I need the plate that carries a feeder's track on its vibrating carrier. Lengths count from the carrier's entry end, widths from its centreline.

The carrier is 600 mm long and 84 wide. Two T-slots, 32 mm to each side, run its full length. Their nuts slide freely and take M5 button screws.

The track's running bar stands on the plate, 9.5 mm to the near side. It has M4 threads in its underside at 16, 128, 240, 352, 464 and 576 mm, and guides beside it fill the strip from 18.5 mm near to 2.5 mm far.

The bowl's outlet is 41 mm before the carrier, and a gripper needs the space beyond 638 mm. Screws 47 mm to each side are driven from above, so keep within 88 mm overall width.

Track and parts weigh up to 6 kg and swing 0.2 mm each way at 100 Hz: 6 x 79 m/s² = 474 N. Dry hall, touched by operators. 400 a year.

The plate links two screw patterns: the bar's six threads, reached from below, and the carrier's slots, reached from above. It is a flat sheet, 636 x 86 mm, laser-cut from stainless 304, which needs no coating where operators touch it.

Six holes for the bar are countersunk underneath. The cones centre the bar on its line and leave the underside flush. They are 2.25 mm deep, which 3 mm sheet holds and 2 mm sheet would not.

Fourteen 5.5 mm holes in two rows, 64 mm apart, match the slots. They are spaced 94 mm, the first and last 18 mm from the carrier's ends. Shared evenly, 474 N is 34 N a screw. The button heads stay more than 8 mm from the guides.

At 86 mm the plate covers the carrier and leaves 4 mm to the axis of the table screws, enough for their key. It projects 32 mm at the entry and 4 mm at the exit, short of bowl and gripper. The entry corners have a 25 mm radius, the exit corners 3 mm.

The part in CadQuery (millimetres):

```python
"""Track plate.

x = 0 lies 30 mm before the carrier's entry end, y = 0 on its centreline with the near side at -y, z = 0 in the underside.
"""

import cadquery as cq

CLEAR = {4: 4.5, 5: 5.5, 6: 6.6}
SINK_D = 9  # ISO 10642 M4
SLOT_Y = 32
DECK_SCREWS = [(48 + 94 * i, y) for y in (-SLOT_Y, SLOT_Y) for i in range(7)]
DECK_X, DECK_W, DECK_T, DECK_ENTRY_R, DECK_EXIT_R = (-2, 634), 86, 3, 25, 3
TRACK_X = -10
TRACK_Y = -9.5
GUIDE_PITCH = 56
BAR_SCREWS = [GUIDE_PITCH * i for i in range(1, 12, 2)]


def track_plate_blank():
    return (
        cq.Workplane("XY")
        .moveTo(sum(DECK_X) / 2, 0)
        .rect(DECK_X[1] - DECK_X[0], DECK_W)
        .extrude(DECK_T)
        .edges("|Z and <X")
        .fillet(DECK_ENTRY_R)
        .edges("|Z and >X")
        .fillet(DECK_EXIT_R)
        .faces(">Z")
        .workplane(origin=(0, 0, 0))
        .pushPoints(DECK_SCREWS)
        .hole(CLEAR[5])
    )


underside = cq.Plane(origin=(TRACK_X, TRACK_Y, 0), xDir=(1, 0, 0), normal=(0, 0, -1))

plate = (
    track_plate_blank()
    .copyWorkplane(cq.Workplane(underside))
    .pushPoints([(x, 0) for x in BAR_SCREWS])
    .cskHole(CLEAR[4], SINK_D, 90)
)

result = plate
```
